Top half of a small terminal box on a toy car. Four coil springs stand up through it, and children bend them to clamp wires. 50,000 a year.

Heights are from the box's underside, places from its middle. The lower half is 29 x 47.5 mm outside, with its rim at 4 mm. Four lugs at x = ±9 rise from it to 5.5 mm; their outer faces, at y = ±22.1, stand just inside this part's end walls and keep it from turning on its screw. In its middle a well goes down to an inside floor at −5.5 mm, where a 2.3 x 8 mm tapping screw comes up from −7 mm. A circuit board, 24.5 x 25.5 mm with its centre at (0, −7.1), has its top at 5.5 mm and a 5.2 mm hole in the middle of the box.

The springs stand on the board at (±8, 0) and (±8, −15.5). Each has a foot 6.6 mm across and 2.34 mm high, then coils of 5.9 mm that taper upward to 22 mm. This part must hold the springs upright, upside down, while their legs are soldered to the board; later it keeps them from being pulled up. The child also pulls the box off the car by it, with about 30 N.

Soldering comes first: the cover lies on its back and serves as the jig. The springs stand 10 mm out of its collars, so it lies on a block with a hole under each, 7 mm wide and 11 mm deep. Each spring stands in a collar with a 6.2 mm hole, 0.3 mm larger than its coils, so the legs line up with the board. The collars rise to 12 mm and support the lowest coils when a child bends the spring.

Inside each collar a shoulder lies 0.1 mm above the spring's wide foot. A pull on the spring then goes into the cover and not into the solder joint.

A boss of 4.6 mm goes down through the board's hole to the floor of the well. It locates the board during soldering and takes the single screw, which bites 6.5 mm. That one screw also carries the 30 N pull.

The piece is injection moulded in ABS with 1.5 mm walls, 29 x 47.5 mm to match the lower half, with its roof at 9 mm. Pins of the mould's core pass through the collars, so it needs no slides.

CAD program (CadQuery, mm):

```python
"""Adapter cover."""

from math import radians, tan
import cadquery as cq

WALL = 1.5
DRAFT = 1
RIB_DRAFT = 0.6
INSIDE_R, ROOT_R = WALL / 2, 0.4  # inside corners between walls, and at the roots of ribs
SLIP = 0.1  # gap between a spring's foot and the shoulder above it
PILOT_D = 1.8
BOSS_D = 4.6
BOARD_T = 1
ADAPTER = (29, 47.5)
ADAPTER_SEAM, ADAPTER_H, COLLAR_D, COLLAR_Z = 4, 9, 8.4, 12
ADAPTER_SPRINGS = [(side * 8, y) for y in (-15.5, 0) for side in (1, -1)]  # 1 to 4
SUMP_H = 7
ADAPTER_BOARD_Z = 4.5
SPRING_WIRE = 0.6
SPRING_PITCH = 0.58
SPRING_FOOT_COILS = 4
SPRING_FOOT_D = 6.6
SPRING_ROOT_D = 5.9
COLLAR_PLAY = 0.3


def lean(height, angle=DRAFT):
    """How far a drafted face moves over a height."""
    return abs(height) * tan(radians(angle))


def pocket(size, mouth, floor):
    """A drafted room with round corners, at true size on its mouth."""
    return (
        cq.Workplane("XY", origin=(0, 0, mouth))
        .rect(*size)
        .extrude(floor - mouth, taper=DRAFT)
        .edges("not <Z")
        .fillet(INSIDE_R)
    )


def turned(points, at=(0, 0)):
    """A round body about z, from its (radius, z) outline."""
    return cq.Workplane("XZ").polyline(points).close().revolve(360, (0, 0, 0), (0, 1, 0)).translate((*at, 0))


def post(d, tip, root, at=(0, 0), angle=RIB_DRAFT):
    """A drafted boss or core pin, d across at its tip."""
    return turned([(0, tip), (d / 2, tip), (d / 2 + lean(tip - root, angle), root), (0, root)], at)


def pilot(mouth, end):
    """The drafted hole in which a screw cuts its thread."""
    r, way = PILOT_D / 2, 1 if end > mouth else -1
    return turned([(0, mouth), (r + 0.25, mouth), (r + 0.02, mouth + way * 0.25), (r + 0.02 - lean(end - mouth, RIB_DRAFT), end), (0, end)])


SPRING_FOOT_H = SPRING_WIRE + (SPRING_FOOT_COILS - 1) * SPRING_PITCH
ADAPTER_SPRING_Z = ADAPTER_BOARD_Z + BOARD_T


def adapter_plan(inset=0):
    return [side - 2 * inset for side in ADAPTER]


roof, shoulder = ADAPTER_H - WALL, ADAPTER_SPRING_Z + SPRING_FOOT_H + SLIP
cover = (
    cq.Workplane("XY", origin=(0, 0, ADAPTER_SEAM))
    .placeSketch(cq.Sketch().rect(*ADAPTER).vertices().fillet(2))
    .extrude(ADAPTER_H - ADAPTER_SEAM, taper=DRAFT)
    .faces(">Z")
    .edges()
    .fillet(0.8)
    .cut(pocket(adapter_plan(WALL), ADAPTER_SEAM, roof))
)
foot, root = (SPRING_FOOT_D + COLLAR_PLAY) / 2, (SPRING_ROOT_D + COLLAR_PLAY) / 2
for at in ADAPTER_SPRINGS:  # each collar centres a spring while its leg is soldered, and the shoulder holds its foot down
    cover = cover.union(post(COLLAR_D - 0.2, COLLAR_Z, ADAPTER_H, at, 6))
    cover = cover.cut(turned([(0, roof), (foot + 0.3, roof), (foot, roof + 0.3), (foot, shoulder), (root, shoulder), (root - lean(COLLAR_Z - shoulder), COLLAR_Z), (0, COLLAR_Z)], at))
cover = (
    cover.union(post(BOSS_D, WALL - SUMP_H, roof))
    .edges(cq.selectors.NearestToPointSelector((0, 0, roof)))
    .fillet(ROOT_R)
    .cut(pilot(WALL - SUMP_H, roof))
)

result = cover
```
